- Last gear of a toy's drive, and one half of its overload clutch. It turns an output hub until that jams, then slips.
- Datum: the middle of the clutch teeth, x away from the hub.
- Hub: acetal, with a ring of 12 face teeth 6.5 mm across, 0.8 deep at the rim, ramps of 43 degrees.
- Shaft: 2 mm steel, turning with the hub. The wheel turns and slides on it.
- Pinion: acetal, 12 teeth, module 0.5, profile shift +0.3, axis 15 mm away, from x 2.5 to 8.5. Reduction 4 to 1.
- Spring: 5 mm across, bearing at x 5.8, 10 N engaged and 14 N lifted.
- Torque: up to 75 N mm. Output speed 18 rpm.
- Room: 13 mm radius.
- One per toy, 100,000 toys a year.

Four to one on a 12-tooth pinion gives 48 teeth, and the profile is shifted by −0.3 to keep the 15 mm centres. At 75 N mm the teeth carry 75 / 12 = 6.3 N, which a 3 mm face in nylon takes. Nylon also runs dry against the acetal pinion and hub.

The face teeth stand on a neck 2.8 mm long, which sets the gear teeth at x 2.8 to 5.8. When the clutch slips, the wheel rises by 0.8 mm and still lies within the pinion's width. The 2.1 mm bore leaves play for turning and sliding.

The spring bears on a flat hub 6.4 mm across. Around it the back is sunk by 1 mm, which evens the wall. Three pads in this recess take pin gates, so the plastic fills the rim evenly and no gate mark lies on a running face. Both sets of teeth are formed in one mould half, which keeps them true to each other.

CAD program (CadQuery, mm):

```python
"""Clutch wheel. z runs as the brief's x, away from the hub, but the brief's datum, the middle of the clutch teeth, lies at z = 25.5."""

from math import acos, cos, degrees, pi, radians, sin, tan
import cadquery as cq

FINE_DRAFT = 0.6  # degrees, on the gate pads; the bore is straight
MODULE, PRESSURE_ANGLE, BACKLASH = 0.5, 20, 0.1
CLUTCH_TEETH = 48
LARGE_SHIFT = 0.3
WEB_RIM, WEB_DEPTH = 2, 1  # the recess in a wheel's face; its rim is measured from the pitch circle
GATES, GATE_PAD_D = 3, 1.2  # each wheel is gated on its face, between hub and teeth, where nothing runs
FACE = 3
BORE_D = 2.1
BORE_MOUTH = 0.2
HUB_NECK_D = 6.5
RATCHET_X, RATCHET_TEETH, RATCHET_H = 25.5, 12, 0.8
CLUTCH_WHEEL_X, CLUTCH_HUB_R = 28.3, 3.2


def gear_outline(plane, teeth, shift=0):
    """Involute teeth, the first one on +x."""
    angle = radians(PRESSURE_ANGLE)
    pitch = MODULE * teeth / 2
    base, root, tip = pitch * cos(angle), pitch + MODULE * (shift - 1.25), pitch + MODULE * (shift + 1)
    low = max(base, root)

    def spot(k, r, side):
        a = acos(min(base / r, 1))
        half = (MODULE * (pi / 2 + 2 * shift * tan(angle)) - BACKLASH / 2) / (2 * pitch)
        half += (tan(angle) - angle) - (tan(a) - a)
        turn = 2 * pi * k / teeth + side * half
        return r * cos(turn), r * sin(turn)

    sketch = plane
    for k in range(teeth):
        start = spot(k, root, -1)
        sketch = sketch.lineTo(*start) if k else sketch.moveTo(*start)
        if root < base:
            sketch = sketch.lineTo(*spot(k, low, -1))
        sketch = (
            sketch.threePointArc(spot(k, (low + tip) / 2, -1), spot(k, tip, -1))
            .lineTo(*spot(k, tip, 1))
            .threePointArc(spot(k, (low + tip) / 2, 1), spot(k, low, 1))
        )
        if root < base:
            sketch = sketch.lineTo(*spot(k, root, 1))
    return sketch.close()


def ratchet(z, way):
    """The ridges and the hollows of a ring of face teeth, about a face at z that looks along way."""
    reach = HUB_NECK_D
    side, high = reach * tan(pi / RATCHET_TEETH / 2), reach * RATCHET_H / HUB_NECK_D
    rings = []
    for sign in (way, -way):
        tooth = [(-side, 0), (side, 0), (0, sign * high)]
        wedge = (
            cq.Workplane("YZ", origin=(0.1 * reach, 0, z))
            .polyline([(0.1 * y, 0.1 * h) for y, h in tooth]).close()
            .workplane(offset=0.9 * reach)
            .polyline(tooth).close()
            .loft(ruled=True)
            .val()
        )
        ring = (
            cq.Workplane()
            .polarArray(0, 0 if sign > 0 else 180 / RATCHET_TEETH, 360, RATCHET_TEETH)
            .eachpoint(lambda loc: wedge.moved(loc))
        )
        if sign == way:
            ring = cq.Workplane(origin=(0, 0, z - 1)).circle(HUB_NECK_D / 2).extrude(2).intersect(ring)
        rings.append(ring)
    return rings


def web_recess(hub, rim, face, floor):
    """The ring that is sunk in a wheel's face, less the pads that take the gates"""
    depth = face - floor
    pad = cq.Solid.makeCone(GATE_PAD_D / 2 + depth * tan(radians(FINE_DRAFT)), GATE_PAD_D / 2, depth)
    pads = (
        cq.Workplane(origin=(0, 0, floor))
        .polarArray((hub + rim) / 2, 0, 360, GATES)
        .eachpoint(lambda loc: pad.moved(loc))
    )
    return (
        cq.Workplane("XZ")
        .polyline([(hub, face), (rim, face), (rim - 0.1, floor), (hub + 0.1, floor)])
        .close()
        .revolve(360, (0, 0, 0), (0, 1, 0))
        .cut(pads)
    )


ridges, hollows = ratchet(RATCHET_X, -1)
back = CLUTCH_WHEEL_X + FACE
neck = cq.Workplane(origin=(0, 0, RATCHET_X)).circle(HUB_NECK_D / 2).extrude(CLUTCH_WHEEL_X - RATCHET_X)

result = (
    gear_outline(cq.Workplane(origin=(0, 0, CLUTCH_WHEEL_X)), CLUTCH_TEETH, -LARGE_SHIFT)
    .extrude(FACE)
    .union(neck)
    .union(ridges)
    .cut(hollows)
    .cut(web_recess(CLUTCH_HUB_R, MODULE * CLUTCH_TEETH / 2 - WEB_RIM, back, back - WEB_DEPTH))
    .faces(">Z")
    .workplane(origin=(0, 0, back))
    .cskHole(BORE_D, BORE_D + 2 * BORE_MOUTH, 90)
)
```
